The right side panel of an outdoor robot has an opening through which a cover's beam slides. Behind it we need something that keeps rain out of the electronics. The opening is 192 mm long and 34 mm high, with its front 48 mm raised to 109 mm. Measure from its front lower corner and from the panel's inner face. With the cover shut, the beam's end fills 6 to 42 mm aft and 7 to 104 mm up, and reaches 112 mm deep. A 10 mm lead screw, 24 mm up, reaches 114 mm deep; with the cover out it travels from 22 to 182 mm aft. Nothing may touch these. The space behind is 125 mm deep, as far as a cable. A frame plate stands 75 mm in, but its window reaches at least 23 mm beyond the opening on every side. There is no load but water and spray. Two a year.

The part is a closed box, open only toward the panel. A folded sheet box would have seams to seal, so this one is sintered in PA12 with walls of 1.5 mm and painted.

Its mouth copies the L-shaped opening: high in front for the beam's end, low and long behind it for the travelling screw. It is 115 mm deep inside, about 1 mm more than the screw's tip needs.

The floor rises 5 mm toward the inner end, so water on the floor runs back out through the opening. The beam's end still clears that floor by about 2 mm. Round the mouth, a flange 6 mm wide and 2 mm thick gives the adhesive a face on the inside of the panel, so no screw pierces the wall.

CAD program (FreeCAD, mm):

```python
"""Right beam pocket, in the robot's coordinates: +y is aft, +z is up, and the pocket's depth runs toward +x.
The opening's front lower corner, on the panel's inner face, lies at (-162.8, -26, 729)."""

import math
import FreeCAD as App
import Part
from FreeCAD import Vector

TORSO_X = 164
SIDE_T = 1.2
POCKET_X, POCKET_T, POCKET_FALL, POCKET_FLANGE = 48, 1.5, 5, 6  # a shut cover's beam stands in a pocket in the torso's side, whose floor drains outward
COVER_BACK = 160
CARRIER_Z = 785
BRACKET_Y = 20
SCREW_D = 10
OUT_SCREW = (-24, -32)


def outline(points, radius, hollow):
    """A counterclockwise polygon with square corners made round; the hollow ones have a radius of their own, for the cutter."""
    points = [Vector(*p, 0) for p in points]
    starts, arcs, ends = [], [], []
    for a, b, c in zip(points[-1:] + points, points, points[1:] + points[:1]):
        r = hollow if (b - a).cross(c - b).z < 0 else radius
        u, v = (a - b).normalize(), (c - b).normalize()
        middle = math.degrees(math.atan2(-(u + v).y, -(u + v).x))
        starts.append(b + u * r)
        arcs.append(Part.makeCircle(r, b + (u + v) * r, Vector(0, 0, 1), middle - 45, middle + 45))
        ends.append(b + v * r)
    edges = []
    for arc, end, start in zip(arcs, ends, starts[1:] + starts[:1]):
        edges += [arc, Part.makeLine(end, start)]
    return Part.Wire(edges)


def pocket_mouth(x, wall=0, rise=0):
    """High for the beam and its nut, and long for the lead screw, which stays inside as the open cover runs aft."""
    y0, y1, y2 = BRACKET_Y - 46 - wall, BRACKET_Y + 2 + wall, BRACKET_Y + OUT_SCREW[0] + COVER_BACK + SCREW_D + wall
    z0, z1, z2 = CARRIER_Z - 56 + rise - wall, CARRIER_Z + OUT_SCREW[1] + SCREW_D + wall, CARRIER_Z + 53 + wall
    wire = outline([(y0, z0), (y2, z0), (y2, z1), (y1, z1), (y1, z2), (y0, z2)], 4 + wall, 10 - wall)
    # the outline's x and y become y and z
    wire.Placement = App.Placement(Vector(x, 0, 0), App.Rotation(Vector(1, 1, 1), 120))
    return wire


def make_left_beam_pocket():
    x = TORSO_X - SIDE_T
    pocket = Part.makeLoft([pocket_mouth(POCKET_X - POCKET_T, POCKET_T, POCKET_FALL), pocket_mouth(x, POCKET_T)], True)
    flange = Part.Face(pocket_mouth(x - 2, POCKET_FLANGE)).extrude(Vector(2, 0, 0))
    hollow = Part.makeLoft([pocket_mouth(POCKET_X, 0, POCKET_FALL), pocket_mouth(x)], True)
    return pocket.fuse(flange).removeSplitter().cut(hollow).removeSplitter()


part = make_left_beam_pocket()

result = part.mirror(Vector(0, 0, 0), Vector(1, 0, 0))
Part.show(result)
```
